A video transmitter on a small quadcopter draws 9 W and radiates 2.5 W, so about 6.5 W is left as heat. Part of it leaves through the case; this piece helps with the rest.

- It sits in a rectangular well in the top of the case, 27.6 mm across the aircraft, 21.1 mm fore and aft and 2.5 mm deep. The well's flat floor is the hot face.
- The bay is open at both sides, and air stirred by the propellers crosses it sideways.
- It may stand up to 5 mm above the case.
- Under 6 g, since the aircraft counts grams.
- It must bear vibration and dust without care.

Heat has to spread from the well's floor into moving air, which calls for aluminium with fins along the airflow. Straight fins have one section throughout, so I use a 6063-T6 extrusion, sawn to length and anodised.

The piece is 27 x 20.5 mm, 0.3 mm clear of the well on every side. The base is 1.3 mm thick and sits flat on the floor, bonded with heat-conducting adhesive, which needs no screws in so small a space. Five fins, 2.5 mm thick at 4.5 mm pitch, bring the height to 4 mm, so they stand 1.5 mm above the case where the air passes. The gaps are 2 mm wide and 2.7 mm deep, easy for an extrusion die and not quick to clog.

Fins, edges and ends give about 1,470 mm² of surface, against 554 mm² for a flat top of the same size; about 780 mm² of it stands above the case, in the moving air. The mass is 60.4 mm² x 27 mm x 2.7 g/cm³ = 4.4 g. The case temperature still needs a test in flight.

CAD program (build123d, mm):

```python
"""Heat sink. Fins along x."""

from build123d import *

SINK_L, SINK_BASE, SINK_H, FINS, FIN_T, FIN_PITCH = 27, 1.3, 4, 5, 2.5, 4.5
SINK_W = (FINS - 1) * FIN_PITCH + FIN_T

with BuildPart() as sink:
    with BuildSketch(Plane.YZ):
        Rectangle(SINK_W, SINK_BASE, align=(Align.CENTER, Align.MIN))
        with GridLocations(FIN_PITCH, 0, FINS, 1):
            Rectangle(FIN_T, SINK_H, align=(Align.CENTER, Align.MIN))
    extrude(amount=SINK_L / 2, both=True)

result = sink.part
```
